This part closes the controller case inside a prosthetic shin, where sweat and rain may get in. Heights count from the circuit board's upper face, positions from its centre. The case rim is 43.8 x 102 mm with 4.5 mm corners and lies 2.7 mm up. A foam gasket, 1 mm thick when free, must be squeezed to 0.7 mm on it. The tallest plugs stand 2.9 mm high. M3 screws pass through the board at 15 mm either side and 31 mm up and down, into the frame behind. A buzzer at -13, 17 mm must be heard outside; a waterproof stick-on vent of 8 mm diameter is available. The part comes off for service. Quantity: 3,000 a year.

A gasket squeezed by feel is either loose or crushed, so the lid sets the squeeze itself. Four posts reach down to the board, and the screws pull them solid. The lid's underside then stands 3.4 mm above the board: 2.7 mm to the rim plus 0.7 mm of gasket. That also clears the tallest plug by 0.5 mm. The same four screws hold lid, board and case. Their 3.4 mm holes lie inside the gasket's ring, which therefore can't stop sweat that creeps in under the heads. So each screw goes in with a ring of neutral-cure silicone sealant under its head, renewed at every service.

The plate is 1.2 mm thick. Two outside ribs, 1.6 mm wide, 1.5 mm high and 80 mm long, stiffen it along the long edges, where the gasket pushes back between screws 62 mm apart. The upper edge is chamfered by 0.6 mm.

A 4 mm hole lies over the buzzer, leaving the 8 mm vent a 2 mm ring to stick to. The posts taper slightly, so the lid leaves a simple mould. PBT-GF30 is stiff enough for the thin plate and keeps its size when damp.

CAD program (OpenSCAD, mm):

```openscad
// Case lid. Its posts stop on the board, and so set the gasket's squeeze. The buzzer sounds through a hole under a waterproof vent.
//
// Heights here count from the board's underside, 1.6 mm below the upper face that the brief counts from.

$fn = 96;

BOARD_W = 40;
BOARD_L = 84;
BOARD_T = 1.6;
BOARD_HOLES = [for (x = [-15, 15], y = [-31, 31]) [x, y]];
CASE_W = 43.8;
CASE_L = 102;
CASE_RADIUS = 4.5;
CASE_RIM = 4.3;
GASKET_GAP = 0.7;
LID_T = 1.2;
BUZZER_AT = [-13, 17];
SOUND_HOLE = 4;

SIDES = [-1, 1];
LID_TOP = CASE_RIM + GASKET_GAP + LID_T;
eps = 0.01;

// Rounded plate with its upper edge chamfered by half its thickness
module plate() {
    hull()
        for (sx = SIDES, sy = SIDES)
            translate([sx * (CASE_W / 2 - CASE_RADIUS), sy * (CASE_L / 2 - CASE_RADIUS), LID_TOP - LID_T]) {
                cylinder(h = LID_T / 2, r = CASE_RADIUS);
                translate([0, 0, LID_T / 2])
                    cylinder(h = LID_T / 2, r1 = CASE_RADIUS, r2 = CASE_RADIUS - LID_T / 2);
            }
}

module rib() {
    translate([-1.6 / 2, -(BOARD_L - 4) / 2, -eps])
        cube([1.6, BOARD_L - 4, 1.5 + eps]);
}

difference() {
    union() {
        plate();
        for (s = SIDES)
            translate([s * (BOARD_W / 2 - 0.5), 4, LID_TOP])
                rib();
        for (p = BOARD_HOLES)
            translate([p[0], p[1], BOARD_T])
                cylinder(h = LID_TOP - BOARD_T, r1 = 3.1, r2 = 3.2);
    }
    for (p = BOARD_HOLES)
        translate([p[0], p[1], BOARD_T - 1])
            cylinder(h = LID_TOP - BOARD_T + 2, r = 1.7);  // silicone sealant under the screw's head shuts it
    translate([BUZZER_AT[0], BUZZER_AT[1], LID_TOP - LID_T - 1])
        cylinder(h = LID_T + 2, r = SOUND_HOLE / 2);
}
```
